Pouring funnel for a waste cap; it must hold 400 ml up to its strainer's flange. Heights are from the shoulder that lands on the hub.

- Hub: M30 x 3.5 thread, 13 deep, then a relief 30.6 mm wide down to -18.3; O-ring round the thread's mouth in a seat 37 mm wide; throat 23 mm wide below. Capillaries cross from -31.9 down.
- Strainer, loose: flange 149.8 mm across, underside at +78.5; dish 139.4 mm across there, 108 mm at +60.5.
- Lid: a lip of 78.6 mm radius seals outward at +84.6; ceiling at +90.3; skirt 81.8 mm inside radius. At the front, 82.6 mm out, its tab has a pocket 8 wide and 0.8 deep, from +81.4 to +84.6.
- Hinge leaf, 1.5 mm thick, at the back: inner face 84.8 mm out, two 2.9 x 9.5 tapping screws at +74, 9 mm either side of centre. The open lid loads it with 1.7 N m.

Solvents, 5 to 60 °C. 6,000 yearly.

HDPE resists the waste and suits injection moulding, with slides for the thread, the lug and the hinge bosses.

The spout has a 16 mm bore and ends at -31, just above the capillaries. From there the cone opens to a mouth of 156.6 mm, which the lid's lip enters with 0.3 mm of interference. The room up to the strainer's flange is about 0.6 litre.

Panels are moulded into the wall at six places. Those inside follow those outside, so the wall stays even, and the tops of the inner ones form six ledges at +78.5 for the strainer.

At the front a lug 7 mm wide stands 0.6 mm into the tab's pocket, with a ramp above it to bend the tab outward. At the back, two bosses of 6.4 mm have 2.3 mm pilot holes for the screws. Ribs 16 mm high through them back the leaf where the open lid pushes on it.

CAD program (CadQuery, mm):

```python
"""Funnel."""

import math

import cadquery as cq

M30 = (30, 3.5)  # funnel in the hub
HUB_TOP_R = 21.5
FUNNEL_H = 90
RIM_R = 80.8
HOOP_R = 63
HOOP_Z = 59
PANELS_AT = range(30, 360, 60)
SPOUT_H, SPOUT_R, SPOUT_BORE_R, FUNNEL_THREAD, LEDGE_R, LEDGE_Z, MOUTH_R = 31, 10.7, 8, 13.5, 71, 78.5, 78.3  # the capillaries pass under the spout
BOSS_X, BOSS_Z, BOSS_D, BOSS_RIB_H, PILOT_D, PILOT_DEPTH = 9, 74, 6.4, 16, 2.3, 9.5  # hinge bosses
LID_Z = 85
PIN_Y = 88
TAB_Y = 82.6
CATCH = 0.6
CATCH_Z = -3.6
LUG_W = 7
LEAF_T = 1.52
CURL_R = 1.65
LEAF_Y = PIN_Y - CURL_R - LEAF_T


def turned(*profile):
    """A profile of (radius, height) revolved about Z."""
    return cq.Workplane("XZ").polyline(profile).close().revolve(360, (0, 0, 0), (0, 1, 0))


def panels(floor, path):
    """Cutters for recessed panels: a flared vee whose tip follows a path, down to a revolved floor; both are (radius, height)."""
    vee = cq.Workplane()
    for (r0, z0), (r1, z1) in zip(path, path[1:]):
        outline = cq.Wire.makePolygon(
            [cq.Vector(0, -r0, z0), cq.Vector(-48, -r0 - 25, z0), cq.Vector(48, -r0 - 25, z0)], close=True
        )
        slant = cq.Vector(0, r0 - r1, z1 - z0)
        vee = vee.add(cq.Solid.extrudeLinear(outline, [], slant))
    vee = vee.combine()
    cutters = vee.rotate((0, 0, 0), (0, 0, 1), PANELS_AT[0])
    for angle in PANELS_AT[1:]:
        cutters = cutters.union(vee.rotate((0, 0, 0), (0, 0, 1), angle))
    return cutters.cut(turned((0, floor[0][1]), *floor, (0, floor[-1][1])))


def boss_outline(plane, grow):
    """A round boss with a rib above and below, grown by an even margin."""
    r, w, h = BOSS_D / 2 + grow, 1 + grow, BOSS_RIB_H / 2 + grow
    y = math.sqrt(r**2 - w**2)
    return (
        plane.moveTo(w, y)
        .lineTo(w, h)
        .lineTo(-w, h)
        .lineTo(-w, y)
        .threePointArc((-r, 0), (-w, -y))
        .lineTo(-w, -h)
        .lineTo(w, -h)
        .lineTo(w, -y)
        .threePointArc((r, 0), (w, y))
        .close()
    )


thread = M30[0] / 2

# follows the panels, for an even wall; their tops carry the sieve
room = (
    turned((0, -SPOUT_H), (SPOUT_BORE_R, -SPOUT_H), (SPOUT_BORE_R + 0.5, -15.5), (10.2, -10), (10.5, -0.5), (17.5, 5.5), (59.7, 52.4), (60.4, 60),
           (75.7, 79), (MOUTH_R - 0.05, LID_Z - 1.5), (MOUTH_R + 0.05, FUNNEL_H - 1.5), (MOUTH_R + 0.9, FUNNEL_H), (0, FUNNEL_H))
    .edges(cq.selectors.NearestToPointSelector((0, 0, -0.5)))
    .fillet(3)
    .cut(panels([(19.6, 6), (58.4, 55.2), (58.7, 60), (LEDGE_R - 0.1, 75.5), (LEDGE_R, LEDGE_Z)], [(16, 6), (45.5, 56), (57, LEDGE_Z)]))
)

funnel = (
    turned((0, -SPOUT_H), (SPOUT_R, -SPOUT_H), (SPOUT_R + 0.4, -17.5), (thread - 2.3, -FUNNEL_THREAD), (thread, 1 - FUNNEL_THREAD), (thread, 0),
           (HUB_TOP_R, 0), (HUB_TOP_R, 3), (HUB_TOP_R - 1.5, 3.2), (HUB_TOP_R - 1.5, 4.6), (HUB_TOP_R, 5), (HOOP_R - 0.3, 52.4),
           (HOOP_R, HOOP_Z + 0.3), (RIM_R - 2.3, LEDGE_Z), (RIM_R - 0.6, LID_Z - 1), (RIM_R, FUNNEL_H - 0.5), (RIM_R - 0.4, FUNNEL_H), (0, FUNNEL_H))
    .cut(panels([(22.4, 5.5), (HOOP_R + 0.4, 57.8)], [(19.3, 5.5), (51.3, 57.8)]))
    .cut(panels([(HOOP_R + 1, HOOP_Z - 0.4), (61.4, HOOP_Z + 0.3), (74, 75.3), (79, 77)], [(49, HOOP_Z - 0.4), (60.3, 77)]))
)

# hinge bosses; their ribs back the leaf
boss = boss_outline(cq.Workplane("XZ", origin=(0, LEAF_Y, BOSS_Z)), 0).workplane(offset=24)
boss = boss_outline(boss, 24 * math.tan(math.radians(0.6))).loft()
for x in (-BOSS_X, BOSS_X):
    funnel = funnel.union(boss.translate((x, 0, 0)))

# lug that the lid's tab clicks over
lug = (
    cq.Workplane("YZ", origin=(0, -TAB_Y, LID_Z + CATCH_Z))
    .polyline([(6, 0), (6, 3.2), (0.6, 3.2), (-CATCH, 1.1), (-CATCH, CATCH), (0, 0)])
    .close()
    .extrude(LUG_W / 2, both=True)
)
funnel = funnel.union(lug).cut(room)

for x in (-BOSS_X, BOSS_X):
    pilot = cq.Solid.makeCone(
        PILOT_D / 2 + 0.05, PILOT_D / 2 - 0.05, PILOT_DEPTH, cq.Vector(x, LEAF_Y, BOSS_Z), cq.Vector(0, -1, 0)
    )
    funnel = funnel.cut(cq.Workplane(obj=pilot))

result = funnel
```
